A prosthetist trims how freely a hydraulic knee bends in swing by turning this valve spindle with a 2 mm hexagon key. Half a turn must go from open to shut. Measure from the floor of its bore.

- Bore: 6 mm, widened to 6.5 mm from 8.6 mm outward; the body's face is at 12.6 mm.
- The port to throttle is a 2 mm hole in the floor, 1.5 mm off the axis, on the side from which the M2 screw enters.
- A 3 mm gallery crosses the bore at 2.7 mm and must stay open at every setting.
- An M2 screw enters from the side at 9.8 mm. Its point stops 2.15 mm from the axis. It has to limit the turn and keep the spindle in.
- Seal: O-ring 4.2 × 1 mm.
- Oil at up to 230 bar can push out through the port, with 72 N.
- 600 a year, all adjusted rarely.

The spindle is turned from cold-drawn stainless 303, then milled at both ends. An eccentric disc throttles the port: 3.2 mm across, 1.3 mm off the axis. On the port's side it reaches from 0.3 mm beyond the axis to 2.9 mm out, and so covers the hole. Half a turn later it clears the hole by 0.2 mm.

The covered port shuts only as closely as the M2 screw holds the disc down. With 0.1 mm of end play, the oil would lift the disc by that much. This would open 0.6 mm² round the hole's rim, a fifth of its 3.1 mm². So the length from the disc's face to the shoulder at the screw is 8.9 mm, 0.1 mm more than there is room for. The face is then lapped to suit its own body until 0.02 mm of play is left. The covered port still leaks through 0.13 mm², or 4% of the hole.

Behind the disc the spindle shrinks to a 2.4 mm waist, from about 1 to 4.2 mm, where the gallery crosses. With only 0.02 mm of play, the oil also presses under the disc's rim, where its pressure falls off only gradually. The 72 N then grow to about 120 N, which bend and press this waist with about 150 MPa. Where it meets the disc the stress is twice that, since the disc ends 0.3 mm beyond the axis and only 2.6 mm² of the waist stands on it: 46 MPa of pressure and 263 MPa of bending make about 310 MPa. In a 2 mm waist it would be about 500 MPa, so I don't make it thinner. 10.8 mm² stay open beside it for the gallery's 7.1 mm². Annealed 303 yields at about 240 MPa, so the bar must be cold-drawn, with a proof stress of at least 400 MPa.

The O-ring sits at 6.4 mm, in a groove that squeezes its cord by a fifth. Its friction holds the setting.

Beyond 8.9 mm most of the round is cut back to a 3.8 mm core, which leaves one lug. The lug's flat meets the M2 screw at each end of the half turn. The full-width shoulder behind the screw keeps the spindle from being pushed out.

The model, in FreeCAD, shows the spindle before its face is lapped:

```python
"""Flexion adjuster."""

import math
import FreeCAD as App
import Part
from FreeCAD import Vector

RUN = 0.05
SQUEEZE = 0.2
BODY_FRONT = -24.3
ADJUSTER_STOP_U = {"S": -20.3, "F": -21.5, "E": -21.5}
ADJUSTER_D = 6
ADJUSTER_MOUTH = 6.5
ADJUSTER_FLOOR = -11.7
ADJUSTER_STOP_D = 2
CAM_D, CAM_OFFSET, CAM_H, ADJUSTER_CORE, ADJUSTER_KEY = 3.2, 1.3, 1, 3.8, 2
WAIST_D, WAIST_END = 2.4, 4.2  # the cam lies behind the gallery, and only this waist crosses it: 10.8 mm2 stay open at any setting
CAM_LAP = 0.1  # the cam stands this much too far from the shoulder; its face is lapped to suit the body until 0.02 of end play is left


def bore(start, end, d, point=0):
    """The room that a hole takes from start to end; point is the angle of the drill's tip beyond the end."""
    start, way = Vector(start), Vector(end) - Vector(start)
    tip = d / 2 / math.tan(math.radians(point / 2)) if point else 0
    section = half_section([(d / 2, 0), (d / 2, way.Length), (0, way.Length + tip)])
    solid = section.revolve(Vector(0, 0, 0), Vector(0, 0, 1), 360)
    solid.Placement = App.Placement(start, App.Rotation(Vector(0, 0, 1), way))
    return solid


def groove(d, root_d, z, width):
    """A square groove on a diameter d, with its middle at z."""
    return [(d / 2, z - width / 2), (root_d / 2, z - width / 2), (root_d / 2, z + width / 2), (d / 2, z + width / 2)]


def seal_groove(bore_d, z):
    """The groove that squeezes an O-ring of 1 mm cord against the bore."""
    return groove(bore_d - RUN, bore_d - 2 * (1 - SQUEEZE), z, 1.4)


def half_section(outside):
    """The face to revolve, closed on the axis."""
    corners = [(0, outside[0][1]), *outside]
    if outside[-1][0] > 0:
        corners.append((0, outside[-1][1]))
    points = [Vector(x, 0, z) for x, z in corners]
    return Part.Face(Part.makePolygon(points + points[:1]))


def hexagon(across_flats, z):
    radius = across_flats / 2 / math.cos(math.radians(30))
    points = [Vector(radius * math.cos(math.radians(60 * i)), radius * math.sin(math.radians(60 * i)), z) for i in range(6)]
    return Part.Face(Part.makePolygon(points + points[:1]))


ADJUSTER_L = ADJUSTER_FLOOR - BODY_FRONT - 0.15
ADJUSTER_NECK = ADJUSTER_FLOOR - ADJUSTER_STOP_U["E"] - ADJUSTER_STOP_D / 2 + CAM_LAP
ADJUSTER_SEAL, LUG_X, KEY_DEPTH = 6.4, ADJUSTER_STOP_D / 2 + 0.02, 2.5
ADJUSTER_R, LUG_R = (ADJUSTER_D - RUN) / 2, ADJUSTER_MOUTH / 2 - RUN
CAM_CUT = CAM_H + 0.1
ADJUSTER_SECTION = [(ADJUSTER_R, 0), *groove(2 * ADJUSTER_R, WAIST_D, (CAM_H + WAIST_END) / 2, WAIST_END - CAM_H), *seal_groove(ADJUSTER_D, ADJUSTER_SEAL),
                    (ADJUSTER_R, ADJUSTER_NECK), (LUG_R, ADJUSTER_NECK), (LUG_R, ADJUSTER_L)]


def key_socket(top):
    """The room that the hexagon key and its pilot hole take."""
    return [hexagon(ADJUSTER_KEY, top).extrude(Vector(0, 0, -KEY_DEPTH)), bore((0, 0, top), (0, 0, top - KEY_DEPTH - 1), ADJUSTER_KEY, 118)]


cam_centre = Vector(0, -CAM_OFFSET, 0)

spool = half_section(ADJUSTER_SECTION).revolve(Vector(0, 0, 0), Vector(0, 0, 1), 360)

around_cam = Part.makeCylinder(ADJUSTER_D, CAM_CUT).cut(Part.makeCylinder(CAM_D / 2, CAM_CUT, cam_centre))
spool = spool.cut(around_cam)

beside_lug = Part.makeBox(ADJUSTER_D, 2 * ADJUSTER_D, ADJUSTER_L, Vector(LUG_X - ADJUSTER_D, -ADJUSTER_D, ADJUSTER_NECK))
core = Part.makeCylinder(ADJUSTER_CORE / 2, ADJUSTER_L, Vector(0, 0, ADJUSTER_NECK))
spool = spool.cut(beside_lug.cut(core))

spool = spool.cut(key_socket(ADJUSTER_L))

result = spool.removeSplitter()
Part.show(result)
```
